Ground shafts, 75 mm in diameter and slightly oily, are carried by curved steel fingers. The fingers must not mark them, and we need a lining for each finger: 120 a year.

Measure from the shaft's centre with the jaw closed. The finger is 20 mm thick. Its inner face is an arc of radius 162, centred 120 mm beyond the shaft's centre on the far side and 5 mm below it. It runs down to 93 mm below. A ledge reaches under the shaft: its flat face lies 40.7 mm from the centre, square to a line 30 degrees below the horizontal. The ledge ends 31 mm from the vertical centre plane, in an upright face that meets the arc again 64 mm below.

The ledge takes up to 870 N. The closed fingers press the shaft up into a fixed V-shaped seat. Fingers close with a fixed travel, so the lining must take up small differences in diameter. It may brush the shaft as the jaws come down.

Oil and ground steel call for nitrile rubber, and the finger's shape is the same all through its thickness. So the pad is cut in profile by water jet from 20 mm sheet and bonded on, with no mould. A laser would char rubber this thick and give off poisonous fumes.

It is 4 mm thick. On the ledge the steel leaves 40.7 - 37.5 = 3.2 mm, so the closed jaw squeezes the rubber by 0.8 mm. That holds the shaft without rattle and absorbs differences in diameter, although the travel is fixed. At the side the arc leaves 4.4 mm, so the pad clears the shaft there by 0.4 mm and only the ledge does the carrying.

A squeeze of 0.8 mm gives a contact about 15 mm long and 20 wide. At 870 N that is some 2.8 MPa; wear is to be tested.

The lining also wraps the ledge's upright end and runs on to 8 mm above the fingertip, so a shaft brushed on the way in meets rubber. Its upper end is 30 mm above the shaft's centre.

The part in build123d (millimetres):

```python
"""Jaw pad, as it lies with the jaw closed. x runs outward and y up from the jaw's pivot, which is 42 mm outward of the shaft's centre and 65 mm above it."""

import math
from build123d import *

JAW_T = 20
PIVOT = (42, 955)
FINGER_CENTRE, FINGER_R, FINGER_W, FINGER_TIP, PAD_THICK = (-120, 885), 162, 15, 797, 4
WORK_D = 75
WORK_Z = 890
LEDGE_SLOPE = 30
LEDGE_Y = 27
PAD_SQUEEZE = 0.8


def outline(*points, mode=Mode.ADD):
    turn = sum(a[0] * b[1] - a[1] * b[0] for a, b in zip(points, points[1:] + points[:1]))
    Polygon(*(points if turn > 0 else points[::-1]), align=None, mode=mode)


def panel(x0, x1, y0, y1, r=0, mode=Mode.ADD):
    with Locations(((x0 + x1) / 2, (y0 + y1) / 2)):
        RectangleRounded(abs(x1 - x0), abs(y1 - y0), r, mode=mode) if r else Rectangle(abs(x1 - x0), abs(y1 - y0), mode=mode)


def holes(d, points):
    with Locations(*points):
        Circle(d / 2, mode=Mode.SUBTRACT)


def finger(lining, low, high):
    """A finger between two heights, with this much lining, about the jaw's pivot: part of a ring, with a ledge that reaches under the shaft."""
    slope, reach = math.radians(LEDGE_SLOPE), WORK_D / 2 - PAD_SQUEEZE + PAD_THICK - lining
    edge, back, foot = LEDGE_Y + PAD_THICK - lining, FINGER_CENTRE[0] + FINGER_R + 1, FINGER_CENTRE[1] - 62
    with BuildSketch() as band:
        with Locations(FINGER_CENTRE):
            Circle(FINGER_R + FINGER_W)
        holes(2 * (FINGER_R - lining), [FINGER_CENTRE])
        outline((edge, foot), *[(y, WORK_Z - (reach - y * math.cos(slope)) / math.sin(slope)) for y in (edge, back)], (back, foot))
        panel(0, 100, low, high, mode=Mode.INTERSECT)
    return Pos(-PIVOT[0], -PIVOT[1]) * band.sketch


with BuildPart() as pad:
    with BuildSketch():
        add(finger(PAD_THICK, FINGER_TIP + 8, 920))
        add(finger(0, FINGER_TIP, PIVOT[1]), mode=Mode.SUBTRACT)
    extrude(amount=JAW_T)

result = pad.part
```
